Background: upright rotor shaft of a 94 kg unmanned helicopter, 840 rpm, 175 N m at peak, lift up to 1.4 kN. 250 a year.

Heights are from the underside of the lower bearing:
- −6 to 0: self-locking shaft nut M20 × 1, which clamps the stack above it.
- 0 to 12 and 101 to 113: bearings 6005, bore 25. A loose spacer tube fills 12 to 64.
- 64 to 101: bevel wheel, bore 25, key 8 × 7 × 32 centred at 82.
- 124 to 131: lip seal for a 30 mm shaft.
- 157 to 201: belt pulley, bore 30, key 8 × 7 × 20 centred at 181.
- 348 to 368: fixed guide bush, bore 25.
- 468 to 524: a control block with a 25 mm bore slides here.
- 535 to 596: rotor hub, bore 25, with an M8 cross bolt at 544 and, square to it, a 10 mm pin at 586.

Low mass matters.

Everything above the pulley slides on from the top and the bearings come from below, so the largest diameter, 30 mm, sits in the middle. Its lower shoulder, at 113, stops the upper bearing; the nut pulls the stack against it.

Turning from toughened hollow 42CrMo4 bar gives a 12 mm bore without deep drilling and saves about 0.5 kg over a solid shaft. Plain torsion is 16 × 175,000 × 25 / (π × (25⁴ − 12⁴)) = 60 MPa. The bevel wheel's keyway is 4 deep and leaves 2.5 mm of wall; treated as a closed tube, that place sees about 140 MPa.

Bearing seats are ground at 25.01. The upper length is 24.95, so that bush and block run freely. A 1.5 mm radius eases the step down from 30. The cross holes are drilled in a jig, 8.1 and 10.2, and the surface is blackened.

The whole torque passes the inside corner at 113, where a sharp corner would invite a fatigue crack. It has a 0.5 mm radius, which holds the peak there to about twice the plain 60 MPa and clears the 0.6 mm chamfer of the bearing's ring.

Left open, the bore would lead from the gearbox's oil at the foot to the cross holes, round the lip seal: laid on its side, the machine could lose oil at the hub. A steel plug, 12 mm across and 8 long, shuts it. It is turned to fit the bore and glued in flush with the foot, after blackening, with a retaining compound that stands hot oil.

The model, in CadQuery, shows the plug as one with the mast:

```python
"""Mast, upright along Z; the underside of the lower bearing is at z = 404."""

import cadquery as cq

HUB_Z = 980
TAIL_Z = 595

RUN = 0.05
SEAT = 0.01
COUNTER_Z = 450
CASE_TOP = 55
LOW_BEARING = -46
MAST_D, MAST_BORE, MAST_SEAT, MAST_TOP = 25, 12, 30, 1000
MAST_PLUG = 8  # length of the plug that keeps the gearbox's oil out of the bore
KEY_8 = (8, 7, 32, 4)
KEY_8_SHORT = (8, 7, 20, 4)
CROWN_KEY_Z = COUNTER_Z + 36
PULLEY_KEY_Z = TAIL_Z - 10
TEETER_Z = 10
HUB_BOLT_Z = -32


def keyway(d, key, at):
    """Cutter for a round-ended keyway along Z, on the +X side of a shaft."""
    return (
        cq.Workplane("YZ", origin=(d / 2 - key[3], 0, at))
        .slot2D(key[2] + 0.2, key[0], 90)
        .extrude(key[3] + 1)
    )


foot, collar = COUNTER_Z + LOW_BEARING, COUNTER_Z + CASE_TOP + 12
bearing_r = (MAST_D + SEAT) / 2
seat_r = MAST_SEAT / 2
upper_r = (MAST_D - RUN) / 2
seat_top = TAIL_Z + 12

# thread M20 x 1 at the foot; the glued plug is drawn as one with the mast
mast = (
    cq.Workplane("XZ")
    .moveTo(0, foot - 9)
    .lineTo(10 - 0.7, foot - 9)
    .lineTo(10, foot - 9 + 0.7)
    .lineTo(10, foot - 1.5)
    .lineTo(18.5 / 2, foot - 1.5)
    .lineTo(18.5 / 2, foot + 0.5)
    .lineTo(bearing_r - 0.5, foot + 0.5)
    .lineTo(bearing_r, foot + 1)
    .lineTo(bearing_r, collar - 0.5)
    .tangentArcPoint((0.5, 0.5))
    .lineTo(seat_r - 0.5, collar)
    .lineTo(seat_r, collar + 0.5)
    .lineTo(seat_r, seat_top - 0.5)
    .lineTo(seat_r - 0.5, seat_top)
    .lineTo(upper_r + 1.5, seat_top)
    .tangentArcPoint((-1.5, 1.5))
    .lineTo(upper_r, MAST_TOP - 0.5)
    .lineTo(upper_r - 0.5, MAST_TOP)
    .lineTo(MAST_BORE / 2, MAST_TOP)
    .lineTo(MAST_BORE / 2, foot - 9 + MAST_PLUG)
    .lineTo(0, foot - 9 + MAST_PLUG)
    .close()
    .revolve(360, (0, 0, 0), (0, 1, 0))
)

mast = mast.cut(keyway(MAST_D, KEY_8, CROWN_KEY_Z))
mast = mast.cut(keyway(MAST_SEAT, KEY_8_SHORT, PULLEY_KEY_Z))

hub_bolt = cq.Workplane("YZ", origin=(0, 0, HUB_Z + HUB_BOLT_Z)).circle(8.1 / 2).extrude(MAST_D, both=True)
teeter_bolt = cq.Workplane("XZ", origin=(0, 0, HUB_Z + TEETER_Z)).circle(10.2 / 2).extrude(MAST_D, both=True)
mast = mast.cut(hub_bolt).cut(teeter_bolt)

result = mast
```
